A petrol engine hangs on rubber mounts behind this bulkhead, which also closes the fuel bay ahead of it. Positions are (y, z) in mm from the body's centreline at the seam.

- Outer body surface here, skin 0.9 thick: z 80 and −38 at y 0; 64 and −33 at y ±42; 34 and −19 at y ±64.
- The upper shells' centre flange hangs in at the top, 4 wide and 6 deep.
- The shells' glue flange, 2 thick, lies against the front face: 6 deep from the outer surface at top and bottom, and closed from y ±66 to ±78 at the sides.
- Engine mounts: M5 studs at (±35, −23) and (±35, 37). A hard landing puts about 60 N on each, pushing or pulling, and the engine adds 3 N m of torque.
- Fuel hose: a grommet for an 8 mm hole at (0, 54).
- Fuel bay side walls: y ±53 to ±53.8. Five engine leads, up to 5 thick, must cross outside them, between z −7 and 10.
- A thin metal heat shield will cover the engine side.
- Twelve are needed a year.

Four point loads on a flat panel call for bending stiffness at low weight. Plywood 6 mm thick weighs about as much as 1.4 mm of aluminium and is some nine times as stiff, taking 8 and 70 GPa. The heat shield keeps the engine's heat off it, so wood will do. A laser cuts the outline and every hole in one pass.

At top and bottom the edge lies 2.3 mm inside the body's outer surface. That leaves 1.4 mm to the skin for glue and for the prints' tolerance. The sides end at y ±68, 2 mm over the glue flange. A 6 mm wide notch at the top clears the shells' centre flange. The gap of up to 1 mm that it leaves round the flange opens into the fuel bay, so it must be filled with glue too.

The mount holes are 5.5 mm for the M5 studs, and the hose hole is 8 mm. For the leads I cut a notch 18 mm high into each side, from y 55 out to the edge. It stays outside the bay's walls, so the bay remains shut, and until the upper shells are on, the leads can be laid in from the side.

CAD program (build123d, mm):

```python
"""Firewall, drawn lying flat: x is the brief's y, y is its z, and z runs aft from the front face."""

import functools
import math
from bisect import bisect
from build123d import *

SIDES = (1, -1)  # right, left
BODY_SKIN = 0.9
STATIONS = (0, 0.01, 0.04, 0.1, 0.2, 0.3, 0.45, 0.6, 0.75, 0.88, 1)
BODY_ROWS = [
    (0, 2, 700, (18, 35, 63, 92, 105, 105, 97, 87, 79, 72), (20, 35, 43, 39, 33, 34, 37, 38, 38, 35)),
    (22, 4, 700, (16, 33, 60, 88, 99, 99, 91, 82, 74, 68), (19, 34, 41, 38, 33, 33, 36, 37, 36, 34)),
    (42, 13, 700, (15, 32, 56, 81, 89, 87, 79, 70, 63, 57), (19, 32, 37, 35, 32, 32, 34, 34, 33, 30)),
    (55, 22, 698, (14, 30, 53, 75, 81, 77, 67, 58, 51, 44), (18, 30, 34, 33, 31, 31, 31, 29, 26, 22)),
    (64, 32, 688, (13, 29, 50, 70, 74, 68, 56, 44, 34, 24), (17, 28, 31, 31, 30, 30, 29, 24, 19, 12)),
    (74, 46, 670, (12, 28, 47, 63, 65, 58, 44, 27, 13, 1), (16, 26, 28, 28, 28, 28, 26, 20, 11, 1)),
    (86, 66, 659, (11, 26, 43, 57, 59, 52, 38, 23, 11, 1), (14, 23, 25, 25, 26, 26, 24, 18, 10, 1)),
    (100, 93, 652, (10, 24, 40, 52, 53, 46, 33, 19, 9, 1), (11, 19, 21, 23, 23, 23, 22, 16, 9, 1)),
    (120, 125, 644, (10, 23, 37, 46, 46, 39, 27, 16, 7, 1), (8, 14, 17, 20, 20, 20, 19, 14, 8, 1)),
    (147, 151, 637, (10, 21, 33, 40, 39, 31, 21, 12, 6, 1), (6, 11, 14, 17, 17, 17, 16, 12, 7, 1)),
    (176, 172, 634, (9, 19, 29, 34, 33, 26, 17, 9, 5, 1), (5, 9, 12, 14, 15, 15, 14, 10, 6, 1)),
    (207, 190, 632, (8, 17, 26, 30, 29, 22, 14, 7, 4, 1), (5, 8, 11, 13, 13, 13, 12, 9, 5, 1)),
]
FLANGE, FLANGE_DEPTH = 2, 6  # half the width of the shells' centre flange, and its depth
FIREWALL = 6
FIREWALL_X, FIREWALL_Y = 600, 68
LEAD_NOTCH = (55, 2, 18)
MOUNTS = [(side * 35, z) for side in SIDES for z in (-23, 37)]


def through(xs, ys, x):
    """A smooth curve through the given values that never overshoots them."""
    k = min(max(bisect(xs, x) - 1, 0), len(xs) - 2)
    rates = [(b - a) / (v - u) for a, b, u, v in zip(ys, ys[1:], xs, xs[1:])]
    slopes = [rates[0], *(2 * p * q / (p + q) if p * q > 0 else 0 for p, q in zip(rates, rates[1:])), rates[-1]]
    step = xs[k + 1] - xs[k]
    t = (x - xs[k]) / step
    return (1 - t) ** 2 * ((1 + 2 * t) * ys[k] + t * step * slopes[k]) + t * t * ((3 - 2 * t) * ys[k + 1] + (t - 1) * step * slopes[k + 1])


ROOTS = [math.sqrt(share) for share in STATIONS]


@functools.cache
def body_section(y, side):
    """Leading edge, chord and heights of the body at y."""
    rows = [(-BODY_ROWS[1][0], *BODY_ROWS[1][1:]), *BODY_ROWS]  # level across the middle
    ys = [row[0] for row in rows]
    nose, tail = (through(ys, [row[k] for row in rows], y) for k in (1, 2))
    return nose, tail - nose, [0.5, *(through(ys, heights, y) for heights in zip(*(row[3 + (side < 0)] for row in rows)))]


def body_point(t, y, side):
    nose, chord, heights = body_section(abs(y), side)
    return Vector(nose + chord * t * (t + 0.02) / 1.02, y, side * through(ROOTS, heights, t))


def body_height(x, y, side):
    nose, chord, _ = body_section(abs(y), side)
    return body_point(math.sqrt(1.02 * (x - nose) / chord + 0.0001) - 0.01, y, side).Z


def body_line(x0, x1, half, side, inside):
    """(y, z) across the body, so far inside its skin everywhere between x0 and x1."""
    points = []
    count = 24 if half > 100 else 12
    for y in (half * k / count for k in range(-count, count + 1)):
        height = min(abs(body_height(x, y, side)) for x in (x0, x1))
        slope = (body_height(x0, y + 1, side) - body_height(x0, y - 1, side)) / 2
        points.append((y, side * (height - inside * math.hypot(1, slope))))
    return points


def frame_outline(x, thick, half):
    with BuildSketch() as outline:
        with BuildLine():
            top, bottom = (body_line(x, x + thick, half, side, BODY_SKIN + 1.4) for side in SIDES)
            Spline(*top)
            Line(top[-1], bottom[-1])
            Spline(*bottom)
            Line(bottom[0], top[0])
        make_face()
    return outline.sketch


def spine_notch(x):
    """In a frame, for the shells' centre flange."""
    with BuildSketch() as notch:
        with Locations((0, body_height(x, 0, 1))):
            RectangleRounded(2 * FLANGE + 2, 2 * FLANGE_DEPTH + 2, 1)
    return notch.sketch


HOSE_HOLE = (0, 54, 8)  # y, z and diameter, for the fuel hose's grommet
thick = FIREWALL

with BuildPart() as wall:
    with BuildSketch():
        add(frame_outline(FIREWALL_X, FIREWALL, FIREWALL_Y))
        add(spine_notch(FIREWALL_X), mode=Mode.SUBTRACT)
        with Locations(*MOUNTS):
            Circle(2.75, mode=Mode.SUBTRACT)
        with Locations(HOSE_HOLE[:2]):
            Circle(HOSE_HOLE[2] / 2, mode=Mode.SUBTRACT)
        with Locations(*[(side * FIREWALL_Y, LEAD_NOTCH[1]) for side in SIDES]):  # for the engine's leads, outside the fuel bay
            RectangleRounded(2 * (FIREWALL_Y - LEAD_NOTCH[0]), LEAD_NOTCH[2], 2, mode=Mode.SUBTRACT)
    extrude(amount=thick)

result = wall.part
```
